Design the member that keeps one bay of a welded tube frame square in plan. The frame carries the track of a painting robot.

- Two parallel cross tubes, 90 mm square with 8 mm outer corner radii, lie near the floor. Their facing sides are 1,010 mm apart.
- Each cross tube is free over 760 mm between the frame's uprights.
- The track's drive pushes with up to 6.5 kN, 0.2 m off the frame's middle. In one bay this becomes 1.2 kN of shear across the frame, in either direction.
- The frame is painted after assembly and hosed down in use.
- Four bays per frame, 60 frames a year: 240 pieces.

One diagonal per bay takes shear both ways, in tension or in compression. It is S235 tube, 60 x 40 x 3, sawn at both ends and welded in.

The ends are 600 mm apart across the frame, which gives an angle of 30.7° and a centre line of 1,175 mm. Each mitred end reaches 323 mm from the middle, so 57 mm stay free beside the upright for the torch. Both cuts are parallel and lie flat on the cross tubes.

The 60 mm side stands upright. On a 90 mm face that leaves 15 mm above and below, clear of the rounded corners, for the weld. The force along the tube is 1.2 / sin 30.7° = 2.4 kN, or 4 MPa on 541 mm², so strength does not decide the section. The sawn edges at top and bottom are broken by 0.3 mm.

The part in build123d (millimetres):

```python
"""Floor brace, along X from its middle. It is drawn on its side: Y stands upright in the frame."""

import math
from collections import namedtuple
from build123d import *

Z = Vector(0, 0, 1)
LEAD = 0.4  # lead-in of bores and spigots
EDGE = 0.3  # break on cut edges that a hand meets, where the piece is too large to tumble
DRILL_POINT = 140


def mouths(holes, lift=0):
    return [holes.plane.location * Pos(u, v, lift) for u, v in holes.spots]


def cut_holes(*patterns):
    for holes in patterns:
        r = holes.d / 2
        side = [(r, 0), (r, -holes.depth)]
        if holes.kind == "seat":
            side = [(r + LEAD, 0), (r, -LEAD), (r, -holes.depth)]
        elif holes.thread:
            side = [(holes.thread / 2, 0), (holes.thread / 2, -holes.thread_depth)]
            side += [(r, -holes.thread_depth), (r, -holes.depth)] * (holes.depth > holes.thread_depth)
        point = r / math.tan(math.radians(DRILL_POINT / 2)) if holes.kind == "blind" else 0
        tool = Solid.revolve(outline([(0, 0), *side, (0, -holes.depth - point)], Plane.XZ), 360, Axis.Z)
        add([place * tool for place in mouths(holes)], mode=Mode.SUBTRACT)


def outline(corners, plane=Plane.XY):
    """A face through corners (u, v), or (u, v, radius) where one is rounded."""
    with BuildSketch(mode=Mode.PRIVATE) as sketch:
        with BuildLine():
            Polyline(*[c[:2] for c in corners], close=True)
        make_face()
        for u, v, radius in (c for c in corners if len(c) == 3):
            fillet(sketch.vertices().sort_by_distance((u, v, 0))[0], radius)
    return plane * sketch.face()


def rectangle(us, vs, r=0):
    return [(u, v, r) if r else (u, v) for u, v in ((us[0], vs[0]), (us[1], vs[0]), (us[1], vs[1]), (us[0], vs[1]))]


def both(size):
    return -size / 2, size / 2


def flat_piece(shape, thickness, patterns, opening=None, edge=0):
    with BuildPart() as part:
        extrude(shape, thickness, dir=Z)
        if edge:
            chamfer(part.faces().filter_by(Plane.XY).edges(), edge)
        if opening:
            extrude(opening, thickness, dir=Z, mode=Mode.SUBTRACT)
        cut_holes(*patterns)
    return part.part


def plate(corners, thickness, *patterns, edge=0):
    return flat_piece(outline(corners), thickness, patterns, edge=edge)


def hollow_bar(section, length):
    """Adds a rectangular hollow section (width, height, wall) along X."""
    w, h, wall = section
    extrude(outline(rectangle(both(w), both(h), 2 * wall), Plane.YZ), length / 2, both=True)
    extrude(outline(rectangle(both(w - 2 * wall), both(h - 2 * wall), wall), Plane.YZ), length / 2, both=True, mode=Mode.SUBTRACT)


BAY = 1100
FRAME_W = 940
POST = (90, 90, 4)
SPAN = BAY - POST[0]
Strut = namedtuple("Strut", "section run rise room")  # room: the height of the opening that cuts its ends
FLOOR_BRACE = Strut((60, 40, 3), SPAN, 600, FRAME_W)


def slope(strut):
    return math.degrees(math.atan2(strut.rise, strut.run))


def strut_ends(strut):
    return [tuple(Vector(c).rotate(Axis.Z, -slope(strut)))[:2] for c in rectangle(both(strut.run), both(strut.room))]


strut = FLOOR_BRACE

width = strut.section[0]
bay = Plane.XZ.offset(-width / 2) * plate(strut_ends(strut), width, edge=EDGE)
with BuildPart() as part:
    hollow_bar(strut.section, 2 * strut.run)
    add(bay, mode=Mode.INTERSECT)

result = part.part
```
